Two rotors of a vacuum pump run end to end in one 22 mm bearing bore, and this part, 3,000 a year, carries up to 1.2 N m from one to the other at 1,400 r/min. Their journal ends stand 4.0 to 4.1 mm apart as the rotors float, and each has a central blind socket 18 mm long, 6.5 mm wide and 6.5 mm deep, the two sockets lying at right angles. The part must not push the rotors apart or force them onto one exact axis, and oil has to flow round it between the journals.

Crossed sockets call for crossed tongues. Each tongue can slide along its own socket, so a small offset between the rotors does no harm. I turn a 13 mm bar of 42CrMo4 and mill a tongue 6.4 mm thick and 6.5 mm long on each end, at 90° to each other. In the round-ended 18 mm sockets they have about 0.6 mm to slide either way, and only 0.1 mm of play across the flats.

The web between the tongues is 3.4 mm thick, and the whole link is 16.4 mm long. With the rotors at their closest, the socket floors are 4 + 2 × 6.5 = 17 mm apart. That leaves 0.6 mm, so the link can't press the rotors against their end plates.

Torsion in a tongue is about 1,200 / (0.24 × 11.3 × 6.4²) = 11 MPa, which is low for this steel. The 13 mm diameter also leaves a 4.5 mm ring in the bore for the oil.

The part in FreeCAD (millimetres):

```python
"""Rotor link."""

import FreeCAD as App
import Part
from FreeCAD import Vector

LEAD = 0.5  # lead-in chamfer
LINK_D, LINK_WEB, TONGUE_L, TONGUE_T = 13, 3.4, 6.5, 6.4

# Round blank with a lead-in at each end
length = LINK_WEB + 2 * TONGUE_L
link = Part.makeCylinder(LINK_D / 2, length, Vector(0, 0, -length / 2))
rims = [e for e in link.Edges if isinstance(e.Curve, Part.Circle)]
link = link.makeChamfer(LEAD, rims)

# Clear both sides of the upper tongue, then of the lower one, a quarter turn away
upper = [
    Part.makeBox(LINK_D, LINK_D, TONGUE_L, Vector(x, -LINK_D / 2, LINK_WEB / 2))
    for x in (TONGUE_T / 2, -TONGUE_T / 2 - LINK_D)
]
lower = [box.rotated(Vector(0, 0, 0), Vector(1, 1, 0), 180) for box in upper]
link = link.cut(upper + lower).removeSplitter()

result = link
Part.show(result)
```
